At each end of its swing a robot's turret must run against a fixed stop. This part is the striker that travels with the turret.

It is carried by a solid aluminium lug. Datum is the lug's flat underside, at 221 mm from the waist axis. The lug is 90 mm wide, ends 17 mm farther out, and is solid for 50 mm above the datum. Below it, the base's drum comes within 20 mm of the datum point on the inner side, and a box lid passes 70 mm down.

The stop's buffers are 40 mm across, centred 23 mm below the underside. The drive pushes with 4.2 kN. A full-speed overrun gives 11.5 kN, and the stop then leans, so that the load moves to the striker's lower end. The striker must survive that and stay in place. 300 a year.

A plain round pin does this: it strikes equally well from both sides, and the lug needs one reamed hole for it, with a 3 mm vent near the bottom that lets the air out as the pin goes in. I turn it from 42CrMo4 bar that is bought hardened and tempered, and grind it to 24.035 mm for a press fit in a 24 mm hole.

It hangs 34 mm below the lug, which covers the buffer's centre with 11 mm to spare. The overrun bends it with 11.5 kN × 23 mm over 1,357 mm³, or 195 MPa. With the load at its very end that becomes 288 MPa, still well within this steel.

The soft lug decides the depth. With 42 mm let in, the pressure at the hole's mouth is about 11.4 × (1 + 6 × 44 / 42) = 83 MPa, and about 100 MPa with the load at the end. Both ends have a 1 mm chamfer, which leads the pin into its hole.

CAD program (FreeCAD, mm):

```python
"""Waist dog. z = 0 is the lug's underside, and z points down: the end at -42 sits in the lug, the end at +34 hangs free."""

import FreeCAD as App
import Part
from FreeCAD import Vector

PIN_TIGHT = 0.035

DOG_D, DOG_LET_IN, DOG_DROP = 24, 42, 34
edge = 1

piece = Part.makeCylinder((DOG_D + PIN_TIGHT) / 2, DOG_LET_IN + DOG_DROP, Vector(0, 0, -DOG_LET_IN))
rims = [e for e in piece.Edges if isinstance(e.Curve, Part.Circle)]

result = piece.makeChamfer(edge, rims)
Part.show(result)
```
